Used pipette tips, wet with sample and buffer, are dropped eight at a time through the worktable of a laboratory robot, in a row at 9 mm pitch with collars 6.8 mm across, and this part must keep them off the cut edges of the metal. Measured down from the table's top, the way leads through the 12 mm table, in an opening of 94.6 x 76.6 mm with the row along its longer side, then through a 3 mm deck with 0.3 mm more room all round, to a waste drawer whose walls begin at 17 mm. On the table, 8.9 mm beside the opening are free up to the nearest screw head; the part must lift out by hand to be soaked, and 300 are needed a year.

A washable lining that lifts out is needed, so the chute simply hangs in the table by a rim. I mill it from a polypropylene block, which withstands buffers and ethanol. At 300 a year, that avoids a mould.

The passage is 88 x 70 mm. A row of tips is 7 x 9 + 6.8 = 69.8 mm long, which leaves 9.1 mm at each end. The sides are straight and smooth, with 6 mm corner radii that a cutter can reach and that rinse clean.

The walls are 3 mm thick and leave 0.3 mm of play all round in the table, so the chute drops in and comes out without force. They reach 15 mm down, level with the deck's underside. Both cut edges are covered, and the drawer still passes 2 mm below.

The rim is 2 mm thick and measures 102 x 84 mm. It bears on the table for 3.7 mm beyond the opening and stays clear of the screws.

CAD program (CadQuery, mm):

```python
"""Tip chute. Lines the way down through worktable and deck; it lifts out to be soaked.

Drawn in its place in the robot: z runs up from the bench, and the table's top is at z = 109.
The middle of the passage is at x = 220, y = 181, and the row of tips lies along x.
"""

import cadquery as cq

SEAM = 2
SEAM_Z = 93
HOOD_Z = SEAM_Z + SEAM / 2
DECK_Z = (HOOD_Z, HOOD_Z + 3)
TABLE_Z = (DECK_Z[1], DECK_Z[1] + 12)
DROP_X, DROP_Y, CHUTE_WALL, CHUTE_RIM = (176, 264), (146, 216), 3, (4, 2)


def mid(pair):
    return (pair[0] + pair[1]) / 2


def drop(low, out=0):
    """The tip chute's bore, or a like outline further out, from low up to the rim's top."""
    return (
        cq.Workplane("XY", origin=(mid(DROP_X), mid(DROP_Y), low))
        .rect(DROP_X[1] - DROP_X[0] + 2 * out, DROP_Y[1] - DROP_Y[0] + 2 * out)
        .extrude(TABLE_Z[1] + CHUTE_RIM[1] - low)
        .edges("|Z")
        .fillet(6 + out)
    )


chute = (
    drop(DECK_Z[0], CHUTE_WALL)
    .union(drop(TABLE_Z[1], CHUTE_WALL + CHUTE_RIM[0]))
    .cut(drop(DECK_Z[0]))
)

result = chute
```
